The welder sets the torch with this handwheel, often in thin gloves and while the arc burns. It drives a rack slide that moves 30 mm for each turn, and should let him place the torch within 0.25 mm.

The shaft is 5.96 mm in diameter and stands 16 mm out of the slide's flat side. It has a flat 0.5 mm deep, from 4.2 mm out to its end. Leave 0.2 mm between your part and the slide. Drag and load together pull with up to 115 N at the pinion, whose pitch radius is 4.8 mm. It must come off for service. Make 120 a year, two to a machine.

Turning the slide takes 115 × 4.8 = 552 N mm. On a rim of 38 mm that is 29 N at the fingers, which a knurl holds even in a glove. The same rim moves 4 mm for each millimetre of slide, so 0.25 mm is a 1 mm nudge.

The rim is 13 mm wide and starts 16 mm from the foot, so fingertips fit behind it. The neck between is 18 mm thick and holds an M4 set screw, 7 mm from the foot, which bears on the shaft's flat. The bore is 18 mm deep, so the shaft doesn't touch its end. A shallow recess faces the end, and corners are broken by up to 1 mm.

It is turned from 6061 bar and knurled. The screw's hole is tapped in a jig.

The model, in CadQuery:

```python
"""Knob. The rim is knurled."""

import cadquery as cq

KNOB_SHAFT_D = 6
KNOB_D = 38
KNOB_NECK_D = 18
KNOB_NECK_L = 16
KNOB_L = 29
KNOB_SCREW_Z = 7

EDGE = 1
RIM_OUTER_EDGE = 0.88
RIM_INNER_EDGE = 0.52

shaft_r = KNOB_SHAFT_D / 2
neck_r = KNOB_NECK_D / 2
knob_r = KNOB_D / 2
recess_r = (KNOB_D - 5) / 2
recess_z = KNOB_L - 1.5

# Half the section of the turned piece, radius along X.
half_section = [
    (shaft_r + EDGE, 0),
    (neck_r - EDGE, 0),
    (neck_r, EDGE),
    (neck_r, KNOB_NECK_L),
    (knob_r - EDGE, KNOB_NECK_L),
    (knob_r, KNOB_NECK_L + EDGE),
    (knob_r, KNOB_L - RIM_OUTER_EDGE),
    (knob_r - RIM_OUTER_EDGE, KNOB_L),
    (recess_r + RIM_INNER_EDGE, KNOB_L),
    (recess_r, KNOB_L - RIM_INNER_EDGE),
    (recess_r, recess_z),
    (0, recess_z),
    (0, 18),
    (shaft_r, 18),
    (shaft_r, EDGE),
]

knob = cq.Workplane("XZ").polyline(half_section).close().revolve(360, (0, 0), (0, 1))

# Screw hole, from the -X side of the neck to the axis
screw_hole = (
    cq.Workplane("YZ", origin=(0, 0, KNOB_SCREW_Z))
    .circle(4 / 2)
    .extrude(-KNOB_NECK_D / 2)
)

result = knob.cut(screw_hole)
```
